A circuit board stands upright on a robot's base plate, and we need the post that carries one of its sides; two per robot, 120 a year. Measured from the plate's top, the board's holes for M3 screws on this side are at 18 and 108 mm, and the board's top edge is at 113 mm. An M4 screw comes up through the plate and stands 8.5 mm proud, 5 mm behind the board's back. Behind the board there is 14 mm of room before the robot's round cover. Plugs are pushed on by hand, which can load one post with 25 N toward the cover at a height of 93 mm. The place is dry and clean.

Two screws in a line and one at the foot need nothing more than a straight bar. I saw it from 10 mm square 6061 and tap it in a jig. The flat side gives the board a face to lie on, and the square foot stands firmly on the plate.

Ten millimetres puts the foot's M4 thread in the middle, 5 mm behind the board, and leaves 4 mm to the cover. The length is 113 mm, level with the board's top edge. The M4 thread is 10 mm deep, for 8.5 mm of screw. Its drilled hole ends at about 12 mm, below the lower M3 hole at 18. The M3 holes are tapped right through, which is simplest in a jig.

At the lower M3 hole, 25 N × 75 mm on the remaining 7 × 10 mm gives about 16 MPa, so strength doesn't decide the size.

CAD program (CadQuery, mm):

```python
"""Board post."""

import cadquery as cq

PITCH = {3: 0.5, 4: 0.7, 5: 0.8, 6: 1, 8: 1.25}
BASE_T = 16
BOARD_Z = 79
BOARD_HOLE_Y = 45
POST, POST_H = 10, 113

FOOT_TAP, FOOT_TAP_DEPTH = 4, 10
BOARD_TAP = 3

post = cq.Workplane("XY").box(POST, POST, POST_H, centered=(True, True, False))

# foot: a blind tapped hole, with its tap drill running on beyond the thread
post = (
    post.copyWorkplane(cq.Workplane("XY"))
    .circle(FOOT_TAP / 2)
    .cutBlind(FOOT_TAP_DEPTH)
    .copyWorkplane(cq.Workplane("XY"))
    .circle((FOOT_TAP - PITCH[FOOT_TAP]) / 2)
    .cutBlind(FOOT_TAP_DEPTH + 3 * PITCH[FOOT_TAP])
)

# board: tapped holes through the post
post = (
    post.copyWorkplane(cq.Workplane("YZ", origin=(POST / 2, 0, 0)))
    .pushPoints([(0, BOARD_Z - BASE_T + side * BOARD_HOLE_Y) for side in (-1, 1)])
    .hole(BOARD_TAP, POST)
)

result = post
```
